Behind the front wall of a drone's camera head, something must hold two round windows in front of their lenses and keep stray light off them. The wall has an upright oval opening, 44 x 25.5 mm; its centre on the wall's inner face is the datum. The thermal window, 18 mm across, belongs 9.5 mm above it and the daylight window, 8 mm across, 12.5 mm below; both are 1 mm thick. The lens barrels behind them, 20 and 10 mm across, end 5.5 and 3.5 mm behind the inner face. Rain and dust reach the front, and 3,000 are needed a year.

Stray light is the main concern, so this is a black PC-ABS moulding, which needs no paint.

An oval plate 1.2 mm thick and 46 x 27.5 mm overlaps the opening by 1 mm all round, and that land is bonded to the wall. Each window sits as deep as its lens allows, 4 and 2 mm behind the wall's inner face, which leaves 0.5 mm before the barrel. A funnel leads to each window and opens outward, from 16 to 20.8 mm for the thermal lens and from 6 to 8.4 mm for the daylight one. It shades the glass and still opens about 34 degrees or more to each side.

The windows drop in from behind, into seats 0.1 mm wider than the glass, and rest on a 1 mm shoulder. Glue all round that shoulder holds them and keeps rain and dust out of the head. Everything opens along one direction, so the mould needs no slide.

CAD program (build123d, mm):

```python
"""Lens bezel."""

from functools import cache
from build123d import *

OVAL_W, OVAL_H = 25.5, 44
THERMAL_Z, THERMAL_D, DAYLIGHT_Z, DAYLIGHT_D = 9.5, 18, -12.5, 8
LENS_HOODS = ((THERMAL_Z, THERMAL_D, 4), (DAYLIGHT_Z, DAYLIGHT_D, 2))  # height, window and depth
CUT = Mode.SUBTRACT


def turned(*profile, holes=()):
    """A (radius, z) profile revolved about z, with (places, diameter) patterns of through holes."""
    with BuildPart() as body:
        with BuildSketch(Plane.XZ):
            with BuildLine():
                Polyline(*profile, close=True)
            make_face()
        revolve(axis=Axis.Z)
        for places, d in holes:
            with Locations(*places):
                Hole(d / 2)
    return body.part


@cache
def make_lens_bezel():
    """The dark floor of the lens recess, with a hood for each lens; z points into the head."""
    with BuildPart() as bezel:
        with BuildSketch():
            SlotOverall(OVAL_H + 2, OVAL_W + 2, rotation=90)
        extrude(amount=1.2)
        for y, d, depth in LENS_HOODS:
            add(Pos(0, y) * turned((0, 1), (d / 2 + 0.5 * depth + 0.8, 1), (d / 2 + 1, depth), (d / 2 + 0.9, depth + 0.8), (0, depth + 0.8)))
            add(Pos(0, y) * turned((0, 0), (d / 2 - 1 + 0.6 * depth, 0), (d / 2 - 1, depth - 0.5), (d / 2 - 1, depth), (d / 2 + 0.05, depth), (d / 2 + 0.05, depth + 1), (0, depth + 1)), mode=CUT)
    return bezel.part


result = make_lens_bezel()
```
